- Job: mechanical end stop for the base axis of a robot arm. The turret must turn 180° either way and be stopped just beyond that.
- Pivot: a 20 mm hardened pin in the base, lying radially. Its axis is the datum.
- Pocket in the base: 23.2 mm wide along the pin, from 161.4 to 184.6 mm off the turret axis; 68 mm free to each side of the pin, with corners rounded by 10 mm that leave the full width to 58 mm; flat floor 18 mm below it.
- Striker on the turret: a rubber-faced block 56 mm wide, 74 to 114 mm above the pin, at 159 to 183 mm radius. It arrives from either side.
- The turret's underside comes as low as 113 mm above the pin, but no lower than 117 mm near the striker.
- Load: 1,800 N m of drive torque without yielding. In a full-speed overrun the part must give way by 50 kN, to spare the castings.
- 200 a year, in a dusty laboratory.

A fixed post would stop the 56 mm striker short of a half turn. A rocker solves this: the striker tips it from one sole to the other, and the tipped head then stands 34 mm beyond centre. The block's half width is 28 mm, so it meets the lever less than 2° past the half turn.

Both soles slope 32° and lie flat on the pocket floor when tipped. They reach 55 mm sideways to carry the tipping load. The head flares by the same 32°, so its flank stands upright and meets the rubber flat on. As it tips, a corner of the head rises to 114.5 mm above the pin, 2.5 mm clear of the turret near the striker. At rest it stands at 108 mm, and the whole turret passes over it.

The load is 1,800 N m / 0.173 m = 10.4 kN. Just above the foot's fillet it acts on a 58 mm lever, and the 25 x 22 mm shank sees 10,400 x 58 / 2,292 mm³ = 263 MPa. Quenched and tempered 42CrMo4 bears that elastically. The shank gives way once its whole section yields, at yield strength x 3,438 mm³ / 58 mm: 38.5 kN at 650 MPa, but 50 kN at 844 MPa. This steel can be had harder than that, so it must be ordered tempered to a yield strength of 650 to 800 MPa; the lever then bends by 47 kN and spares the castings.

The profile is milled from plate. At 22 mm thick it has 0.6 mm play on each side.

The model, in CadQuery:

```python
"""Stop lever."""

import math
import cadquery as cq


def polar(radius, angle):
    return radius * math.cos(math.radians(angle)), radius * math.sin(math.radians(angle))


LEVER_T = 22
PIVOT_D = 20
LEVER_TILT, LEVER_HALF, LEVER_HEEL, LEVER_TOE = 32, 12.5, 18, 55
LEVER_NECK, LEVER_FACE, LEVER_TOP = 84, 26, 112  # its head, under the turret


def lever_outline():
    """Corners (x, y, corner radius)."""
    along, up = polar(LEVER_TOE, LEVER_TILT)
    c, s = polar(1, LEVER_TILT)
    toe, instep = ((along - v * s, up + v * c) for v in (-LEVER_HEEL, -4))
    rise, flare = polar(LEVER_FACE, LEVER_TILT)
    half = [(*toe, 1), (*instep, 4), (LEVER_HALF, 28, 12), (LEVER_HALF, LEVER_NECK, 12), (LEVER_HALF + flare, LEVER_NECK + rise, 4),
            (LEVER_HALF + flare, LEVER_TOP, 3)]
    return [(0, -LEVER_HEEL / math.cos(math.radians(LEVER_TILT)), 20), *half, *[(-u, v, r) for u, v, r in half[::-1]]]


def make_stop_lever():
    """The turret's striker tips it over from one sole to the other, so that the turret stops just past a half turn either way.
    Tipped, the flank of its head stands upright and meets the striker's rubber flat on.
    The pin's axis is Z, which points away from the turret's axis, with the lever's inner face at 0; Y is up."""
    corners = lever_outline()
    lever = cq.Workplane("XY").polyline([(x, y) for x, y, _ in corners]).close().extrude(LEVER_T)
    for x, y, radius in corners:
        lever = lever.edges("|Z").edges(cq.selectors.NearestToPointSelector((x, y, LEVER_T / 2))).fillet(radius)
    return lever.faces(">Z").workplane(origin=(0, 0, 0)).hole(PIVOT_D + 0.1)


result = make_stop_lever()
```
